In the over-centre lock of a folding drone arm, a cross pin joins an M4 x 0.5 tension stud to the hand lever and turns in it as the arm folds. The lever is 17 mm thick with an 8 mm bore through it and a central slot 6.4 wide for the stud, whose axis crosses the bore at mid-thickness and whose end reaches 5 mm past the bore's axis; the stud pulls 2 kN when shut and 3.4 kN at dead centre. Nothing may stand out from the lever's faces, which a hand grips in wet, dusty weather; the yearly need is 1,200.

The threaded cross hole sits where the pin bends most, so material is the real choice. Each half of the lever takes 1.7 kN, which gives about 8.2 N·m at the middle. A 7.95 pin with a 4 mm hole along the pull has a section modulus of about 14 mm³ there, so the stress is near 580 MPa at dead centre. Ordinary stainless would yield. I turn the pin from 42CrMo4 quenched and tempered to 900 MPa of yield, and nickel-plate it against the wet.

The diameter is 0.05 under the bore, so the pin turns freely. At 17 long it ends flush with the lever, and 0.5 chamfers help it in. The thread runs right through, which gives the fine M4 almost 8 mm of engagement and lets the stud's end pass out when its length is set.

CAD program (CadQuery, mm):

```python
"""Stud pin."""

import cadquery as cq

PIN_D = 8
PIN_PLAY = 0.05
LEVER_T = 17
STUD_D = 4

STUD_PIN = [
    (PIN_D / 2 - 0.5, -LEVER_T / 2),
    (PIN_D / 2 - PIN_PLAY / 2, 0.5 - LEVER_T / 2),
    (PIN_D / 2 - PIN_PLAY / 2, LEVER_T / 2 - 0.5),
    (PIN_D / 2 - 0.5, LEVER_T / 2),
]


def solid(profile):
    return [(0, profile[0][1]), *profile, (0, profile[-1][1])]


def make_stud_pin():
    pin = cq.Workplane("XZ").polyline(solid(STUD_PIN)).close().revolve(360, (0, 0), (0, 1))
    stud_hole = cq.Workplane("YZ").circle(STUD_D / 2).extrude(PIN_D / 2, both=True)
    return pin.cut(stud_hole)


result = make_stud_pin()
```
